A tool slide runs across a turning head, and a strip on each side must keep it in and guide it; that makes 24 a year. Measure y from the slide's centre line, r along it from the middle, depth from the head's face.

The slide is 144 mm long and moves 20 mm each way. Its wings reach y 44.97 and lie 0.06 mm under the face; its raised middle is 70 mm wide. The groove's walls are at y 49.5 and its floor 12 mm deep. The head has M6 threads at y 56, r ±22 and ±66, and M5 set screws through each wall at r ±44, 6 mm deep, for taking up wear. A rim of 210 mm inside diameter surrounds the face.

Cutting lifts a wing with about 1 kN. Grease must be pumped in from the front. Chips fly.

Each strip has to hold the slide down and also guide it sideways, with wear taken up later. One L-shaped piece does both. It is milled from phosphor bronze flat bar, which runs well on a steel slide.

The flat part is 162 × 30 × 6 mm. It laps the wing by 9.5 mm; at the end of travel 133 mm of length still bears, so 1 kN presses with 0.8 MPa. A longer strip would soon meet the rim: its rounded corners reach a radius of 103.4 mm of the 105.

A gib 4 mm thick and 11.5 mm deep reaches down between slide and wall, 0.5 mm clear of wall and floor. To adjust, the M6 screws are loosened, the set screws push the strip inwards, and the screws are tightened again; the 6.6 mm holes allow 0.3 mm.

The gib is interrupted for 14 mm in the middle, where an M6 hole for a grease nipple opens into the gap.

The part in OpenSCAD (millimetres):

```openscad
// Guide strip. x = 0 is the line of the M6 screws, at the brief's y 56, and x points away from the slide; y is the brief's r.
// z = 0 is the strip's front, and z points into the head, whose face is at z = 6.

$fn = 96;

WAY_W = 90;
WAY_DEEP = 10;
TOOL_SLIDE_W = 70;
STRIP_T = 6;
STRIP_W = 30;
STRIP_L = 162;
LINER_T = 2;
WAY_FLOOR = WAY_DEEP + LINER_T;
GIB_T = 4;
GIB_ROOM = 0.5;
GIB_GAP = 14;
STRIP_NIPPLE = (WAY_W + GIB_T) / 2;
STRIP_Y = 56;
STRIP_HOLES = [-66, -22, 22, 66];
CLEAR_M6 = 6.6;
CORNER_R = 2;
eps = 0.01;

inner = TOOL_SLIDE_W / 2 + 0.5 - STRIP_Y;

module strip() {
    linear_extrude(STRIP_T)
        translate([inner, -STRIP_L / 2])
            offset(r = CORNER_R) offset(delta = -CORNER_R)
                square([STRIP_W, STRIP_L]);
}

module gib() {
    translate([WAY_W / 2 - STRIP_Y, GIB_GAP / 2, STRIP_T - eps])
        cube([GIB_T, (STRIP_L - GIB_GAP) / 2, WAY_FLOOR - GIB_ROOM + eps]);
}

// A hole through the strip.
module drill(x, y, d) {
    translate([x, y, -eps])
        cylinder(d = d, h = STRIP_T + 2 * eps);
}

difference() {
    union() {
        strip();
        for (s = [0, 1])
            mirror([0, s, 0]) gib();
    }
    drill(STRIP_NIPPLE - STRIP_Y, 0, 6);
    for (r = STRIP_HOLES)
        drill(0, r, CLEAR_M6);
}
```
